- Upright shaft that turns one drive wheel of a stacker crane; the wheel is pressed sideways against a rail.
- Heights from the underside of the lower bearing:
  - wheel hub: bore 40 mm, from -55 to 0, 12 x 8 key; the tread's middle is at -43.5
  - bearings 40 x 80 x 18: 0 to 18 and 114 to 132
  - reducer's hollow output: bore 35 mm, 10 x 8 key, from 142 to 228
- A washer and screw from below hold the hub up against the lower bearing.
- The wheel must come off downward, with 60 mm free beneath it.
- Radial load at peak: 5.3 kN from the press and, at right angles to it, 2.1 kN from driving; torque 217 N m.
- Reverses constantly. 80 a year.

The wheel overhangs the lower bearing, so bending there sets the diameter. The two loads combine to 5.7 kN, and 5.7 x 52.5 mm = 299 N m gives 48 MPa in a 40 mm section. The 35 mm end sees about 28 MPa of torsion beside its keyway. Both are low, which suits a keyed shaft that reverses all day. I use 42CrMo4 bar, sold quenched and tempered, so nothing needs hardening after turning.

A 48 mm collar, 96 mm long, sets the bearings' distance. Both bearing seats are ground to 40 mm; the wheel's seat is 39.97 and the reducer's end 34.97, so those parts slide on. The shaft ends 1 mm inside the hub's bore, and the end screw, in an M12 thread, therefore clamps the hub and not the shaft. Only 54 mm of shaft lies in the hub, so the wheel drops off within the 60 mm. The total length is 278 mm.

The model, in CadQuery:

```python
"""Drive shaft, upright. Its lower end is at z = 0, so the underside of the lower bearing is at z = 54."""

import math
import cadquery as cq

PITCH = 1.75  # M12
DRILL_POINT = 0.3  # length of a 118 degree point, in diameters
LEAD_IN = 0.5
# DIN 6885 A: width, height, length, depth of the shaft's keyway
WHEEL_KEY = (12, 8, 45, 5)
SHAFT_KEY = (10, 8, 50, 5)
BEARING_SPAN = 132
DRIVE_SHAFT = [(39.97, 53), (40, 19), (48, BEARING_SPAN - 36), (40, 20), (34.97, 90)]  # diameter, length
DRIVE_KEYS = [(WHEEL_KEY, 40, 26.5), (SHAFT_KEY, 35, 244)]  # key, shaft diameter, place along the shaft
END_WASHER_T = 8
BOLT_D = 12
BOLT_LENGTH = 30
BOLT_GRIP = END_WASHER_T + 1

# Radii and upper ends of the steps, from the bottom up
r1, r2, r3, r4, r5 = [d / 2 for d, _ in DRIVE_SHAFT]
z1, z2, z3, z4, z5 = [sum(length for _, length in DRIVE_SHAFT[: k + 1]) for k in range(5)]

shaft = (
    cq.Workplane("XZ")
    .polyline(
        [
            (0, 0),
            (r1 - LEAD_IN, 0),
            (r1, LEAD_IN),
            (r1, z1),
            (r2, z1),
            (r2, z2),
            (r3 - LEAD_IN, z2),
            (r3, z2 + LEAD_IN),
            (r3, z3 - LEAD_IN),
            (r3 - LEAD_IN, z3),
            (r4, z3),
            (r4, z4 - LEAD_IN),
            (r4 - LEAD_IN, z4),
            (r5, z4),
            (r5, z5 - LEAD_IN),
            (r5 - LEAD_IN, z5),
            (0, z5),
        ]
    )
    .close()
    .revolve(360, (0, 0), (0, 1))
)

# Keyways, on the shaft's +x side
for (w, h, length, depth), d, z in DRIVE_KEYS:
    floor = cq.Plane(origin=(d / 2 - depth, 0, z), xDir=(0, 0, 1), normal=(1, 0, 0))
    shaft = shaft.cut(cq.Workplane(floor).slot2D(length, w).extrude(h))

# The thread for the end bolt, blind with the tap drill three pitches deeper
thread_depth = math.ceil(BOLT_LENGTH - BOLT_GRIP + 1.5 * PITCH)
drill_d = round(BOLT_D - PITCH, 1)
drill_depth = thread_depth + 3 * PITCH
tapped_hole = (
    cq.Workplane("XZ")
    .polyline(
        [
            (0, 0),
            (BOLT_D / 2, 0),
            (BOLT_D / 2, thread_depth),
            (drill_d / 2, thread_depth),
            (drill_d / 2, drill_depth),
            (0, drill_depth + DRILL_POINT * drill_d),
        ]
    )
    .close()
    .revolve(360, (0, 0), (0, 1))
)

result = shaft.cut(tapped_hole)
```
